This piece closes the underside of a robot vacuum's front bumper and keeps the bumper on the machine. Radii are from the robot's centre, heights from the floor, angles from its right side.

The bumper shell ends at height 29, with its wall between radii 154 and 156.5. It has four bosses with 2 mm pilot holes at radius 151.4, at 32, 58, 122 and 148 degrees. Behind the bumper the chassis wall has a radius of 142.5. The chassis has a ledge from height 19.5 to 22, of radius 150.5 about a point 2 mm behind centre. It is slotted round the bosses, has a 3.6 mm slot at the nose, and at each side an opening from 1.95 to 16.05 mm ahead of centre.

The bumper must move 4 mm rearward, either end by itself, and press two switch levers at radius 154, height 24.6 to 28.6, 39 degrees either side of the nose. Cliff sensors at radius 134.5, at 16 and 164 degrees, want shielding from outside. Their housings, and that of a third sensor at the nose, reach out to radius 141.4 at their corners and down to height 11, and the moving bumper must clear them. Impact: 2 kg at 0.25 m/s. Clear 10 mm sills. 60,000 a year.

Half a ring with an L-shaped section does the job. Its upright wall, 2.5 mm thick, continues the bumper down from height 29 and works the switch levers. Its flange, 2.2 mm thick, reaches under the chassis ledge with 0.3 mm of play, so the bumper cannot lift off.

It is injection moulded in ABS, which takes the knocks: ½ x 2 x 0.25² = 0.06 J.

Four hollow pillars pass through the ledge and take 2.6 mm screws from below, with the heads sunk inside. At each side two ribs span 10 mm in the 14.1 mm opening, which gives the 4 mm of travel and both stops. A single 3 mm rib at the nose guides the bumper sideways. With no guide at the ends, either end can go back alone.

The flange's inner edge has a radius of 143.6 about a point 2.4 mm ahead of centre. Pushed straight back, that point is 1.6 mm behind centre, and the edge clears the housing at the nose by 143.6 - 1.6 - 141.4 = 0.6 mm. With one end back alone, the edge shifts 1.8 mm toward the housing on that side and clears it by 143.6 - 1.8 - 141.4 = 0.4 mm, little more than the 0.3 mm of play at the guide rib.

Two hollow blisters hang 4 mm below the flange outboard of the side cliff sensors. Their lowest point is 13 mm above the floor, clear of a 10 mm sill. They guard the sensors' housings from knocks down to that height only: the lowest 2 mm stay bare, and the openings, at height 11, get no shade from them. To cover the housings, the blisters and their hollows must go 2 mm deeper; the blisters then end at height 11, still 1 mm above a 10 mm sill. Against daylight the sensors must rely on their pulsed emitters, as nothing that clears the sill can reach more than 1 mm below the openings.

CAD program (CadQuery, mm):

```python
"""Bumper strip."""

import math
import cadquery as cq

WALL, THIN, DRAFT = 2.5, 2, 1
CLEAR = 2.9
RECESS = 5.6
RIM, SEAM = 156.5, 29
SKIRT_Z = 20.5
BUMPER_END = -2.5
NOSE_R = 142.5
LEDGE_Z = 19.5
BUMPER_TRAVEL = 4
STRIP_Z = 17
STRIP_SCREW_R, STRIP_SCREW_ANGLES = 151.4, (32, 58)
PEG_X, PEG_Y, PEG_L, GUIDE_Y, GUIDE_W = 145.4, 11, 10, NOSE_R + BUMPER_TRAVEL + 0.4, 3  # stops at the ends and rib at the nose


def polar(r, angle):
    return r * math.cos(math.radians(angle)), r * math.sin(math.radians(angle))


def paired(points):
    """The points on the right, then their mirror images."""
    return [(side * x, y) for side in (1, -1) for x, y in points]


STRIP_SCREWS = paired([polar(STRIP_SCREW_R, a) for a in STRIP_SCREW_ANGLES])


def level(z):
    return cq.Workplane("XY", origin=(0, 0, z))


def turned(points):
    """Revolves a half section (radius, height)."""
    return cq.Workplane("XZ").polyline(points).close().revolve(360, (0, 0, 0), (0, 1, 0))


def rounded(length, width, r):
    return cq.Sketch().rect(length, width).vertices().fillet(r)


def guard(side, z0, z1, grow=0):
    """The blister that shields a side cliff sensor."""
    angle = 90 - side * 75.5
    return (
        level(z0)
        .center(*polar(148.2, angle))
        .slot2D(36 + 2 * grow, 7.6 + 2 * grow, angle + 90)
        .extrude(z1 - z0, taper=12)
    )


flange = LEDGE_Z - 0.3

strip_core = turned([(0, STRIP_Z + 1), (RIM - 3.5, STRIP_Z + 1), (RIM - 1.4, SKIRT_Z), (RIM - 1.2, SEAM + 1), (0, SEAM + 1)])
stops = (
    level(flange - 0.2)
    .pushPoints(paired([(PEG_X + 6, PEG_Y + s * (PEG_L - THIN) / 2) for s in (1, -1)]))
    .placeSketch(rounded(12, THIN, 0.4))
    .extrude(3.2, taper=0.6)
)
guide = (
    level(flange - 0.2)
    .pushPoints([(0, (GUIDE_Y + RIM) / 2)])
    .placeSketch(rounded(GUIDE_W, RIM - GUIDE_Y, 0.5))
    .extrude(SEAM - 1.5 - (flange - 0.2), taper=0.6)
)
pillars = (
    level(STRIP_Z)
    .pushPoints(STRIP_SCREWS)
    .circle(8.8 / 2)
    .extrude(SEAM - STRIP_Z, taper=0.6)
    .union(stops)
    .union(guide)
    .intersect(strip_core)
)

ahead = (
    level(SEAM + 1)
    .center(0, (BUMPER_END + 200) / 2)
    .rect(400, 200 - BUMPER_END)
    .extrude(5 - (SEAM + 1), taper=DRAFT)
)
nose = level(STRIP_Z).center(0, 2.4).circle(NOSE_R + 1.1).extrude(flange - STRIP_Z)
recesses = level(STRIP_Z).pushPoints(STRIP_SCREWS).circle(RECESS / 2).extrude(SEAM - WALL - STRIP_Z, taper=0.6)
screw_holes = level(STRIP_Z).pushPoints(STRIP_SCREWS).circle(CLEAR / 2).extrude(SEAM - STRIP_Z)

p = (
    turned([(130, STRIP_Z), (RIM - 3, STRIP_Z), (RIM - 0.3, SKIRT_Z), (RIM, SEAM - 0.4), (RIM - 0.4, SEAM), (RIM - WALL, SEAM), (RIM - 2.7, SKIRT_Z), (RIM - 3.7, flange), (130, flange)])
    .intersect(ahead)
    .cut(nose)
    .union(pillars)
    .cut(recesses)
    .cut(screw_holes)
)
for side in (1, -1):
    p = p.union(guard(side, STRIP_Z, STRIP_Z - 4))
    p = p.cut(guard(side, flange, STRIP_Z - 2, -2))

result = p
```
